- Lets a robot's base axis turn 180° each way, and then stops it. A dog on the turning part pushes this lever aside, to one side or the other.
- Datum: a fixed upright pin of Ø16, 264 mm from the base axis. The lever points at that axis.
- Height between the pad below and the roof above: 21 mm.
- The dog passes between 63.5 and 88.5 mm from the pin. At the lever's height it is 32 mm wide on its far side and narrows to 12 mm toward the pin: its flanks are bevelled by 22°, and lie flat on the lever's nose when that has landed. Behind the dog, a turning drum passes at 89 mm.
- The lever swings 16° to a buffer. At 20° it must lie flat on a solid wall, which runs 17 mm beside the pin's centre and ends about 48 mm along the lever.
- Load when landed: 57 kN, square to the lever, about 72 mm from the pin.
- Dust and splashes; 400 a year.

The lever is a flat shape that needs strength, so it is cut by laser from 20 mm plate of 42CrMo4, as sold in the tempered state. The 21 mm gap takes the plate as rolled, and no face needs milling. The pin hole is reamed to 16.2 mm so that the lever swings freely.

The body is 34 mm wide, which puts its flank flat on the wall 17 mm from the pin's centre. From 50 to 61 mm it narrows to a 20 mm nose. A nose as wide as the body would meet the dog 7 mm sooner on each side, and cost about 2° of turn each way.

The nose ends 85 mm from the pin. That reaches well into the dog's path and leaves 4 mm to the drum.

The nose's root is the weakest section: 57 kN × 11 mm / (20 × 20² / 6) = 470 MPa, below the steel's yield.

The model, in CadQuery:

```python
"""J1 lever."""

import cadquery as cq

STOP_PLATE, STOP_PIN, LEVER_L, LEVER_W = 20, 16, 75, 34
LEVER_NOSE, LEVER_TAPER = 20, (50, 61)          # the width of its nose

LEVER_SIDE = (
    (LEVER_W / 2, LEVER_W / 2, LEVER_W / 2 - 0.5),
    (-LEVER_TAPER[0], LEVER_W / 2, 4),
    (-LEVER_TAPER[1], LEVER_NOSE / 2, 6),
    (-LEVER_L - LEVER_NOSE / 2, LEVER_NOSE / 2, LEVER_NOSE / 2 - 0.5),
)
edge = [(x, y) for x, y, r in LEVER_SIDE] + [(x, -y) for x, y, r in LEVER_SIDE[::-1]]

lever = cq.Workplane("XY").polyline(edge).close().extrude(STOP_PLATE)
for x, y, r in LEVER_SIDE:
    lever = lever.edges("|Z").filter(lambda e: abs(e.Center().x - x) < 0.01).fillet(r)

result = lever.faces(">Z").workplane(origin=(0, 0, 0)).hole(STOP_PIN + 0.2)
```
